In the elbow of a robot arm a belt pulley is clamped to a fixed upright shaft of 24.97 mm diameter, and this part sets its height until the clamp is tight. The datum is the top of a ball bearing's inner ring, which is 32 mm across outside; the pulley's underside must come to rest 67.1 mm above it. Other parts of the elbow turn round the shaft with a bore of 32 mm. The only load is the pulley's weight and a fitter's hand. Production takes 80 pieces a year.

This is a spacer, and its length is what counts: 67.1 mm from the bearing's inner ring to the pulley. With that fixed in metal, the fitter sets the pulley down and tightens the clamp without measuring.

The bore is 25.2 mm, so it slides over the 24.97 mm shaft by hand. The outside is 30 mm. That keeps the sleeve on the inner ring, away from the bearing's outer parts, and leaves 1 mm all round to the bore that turns about it. The wall of 2.4 mm is ample for a hand's push.

I turn and bore it from 6061-T6 bar. Facing both ends on the lathe gives the length and keeps them parallel, and 0.3 mm chamfers keep burrs off the bearing.

CAD program (build123d, mm):

```python
"""Elbow sleeve."""

from build123d import *

def row(count, pitch, middle=0):
    return [middle + (k - (count - 1) / 2) * pitch for k in range(count)]


PULLEY_RIM = 2
BEARING_6005 = (25, 32, 47, 12)
FOLD = 54
INNER_Z = -238
OUTER_Z = -142
SHAFT_D = 25
FIXED_TEETH = 22
WRIST_TEETH = 44
OUTER_BELT = dict(teeth=(FIXED_TEETH, WRIST_TEETH), z=35, width=25, phases=(180 - 2 * FOLD, -90 - FOLD), turn=2 * FOLD)
BELT_PLAY = 0.8
CLAMP_NUT = 8
HUB_Z = 22
ELBOW_RECESS = (60, 37)


def polygon(points, radius=0):
    with BuildSketch() as face:
        with BuildLine():
            Polyline(*points, close=True)
        make_face()
        if radius:
            fillet(face.vertices(), radius)
    return face.sketch


def turned(*corners, mode=Mode.ADD):
    """Revolves a section of (diameter, z) corners about z; a third number is that corner's chamfer."""
    points = []
    for before, here, after in zip(corners[-1:] + corners[:-1], corners, corners[1:] + corners[:1]):
        p = Vector(here[0] / 2, here[1])
        ways = [(Vector(q[0] / 2, q[1]) - p).normalized() for q in (before, after)]
        points += [p + way * here[2] for way in ways] if len(here) > 2 else [p]
    revolve(Plane.XZ * polygon(points), Axis.Z, mode=mode)


def pulley_face(belt):
    """The lower and upper end of the teeth of a link's pulleys."""
    return row(2, belt["width"] + BELT_PLAY, belt["z"])


ELBOW_SHAFT = dict(bearing=ELBOW_RECESS[1] - HUB_Z, link=OUTER_Z - INNER_Z - HUB_Z, belt=OUTER_BELT, tip=CLAMP_NUT, spigot=3)
SLEEVE_D = 30


def sleeve_level(size):
    return size["bearing"] + BEARING_6005[3]


def sleeve_length(size):
    return size["link"] + pulley_face(size["belt"])[0] - PULLEY_RIM - sleeve_level(size)


length = sleeve_length(ELBOW_SHAFT)

with BuildPart() as part:
    turned((SHAFT_D + 0.2, 0, 0.3), (SLEEVE_D, 0, 0.3), (SLEEVE_D, length, 0.3), (SHAFT_D + 0.2, length, 0.3))

result = part.part
```
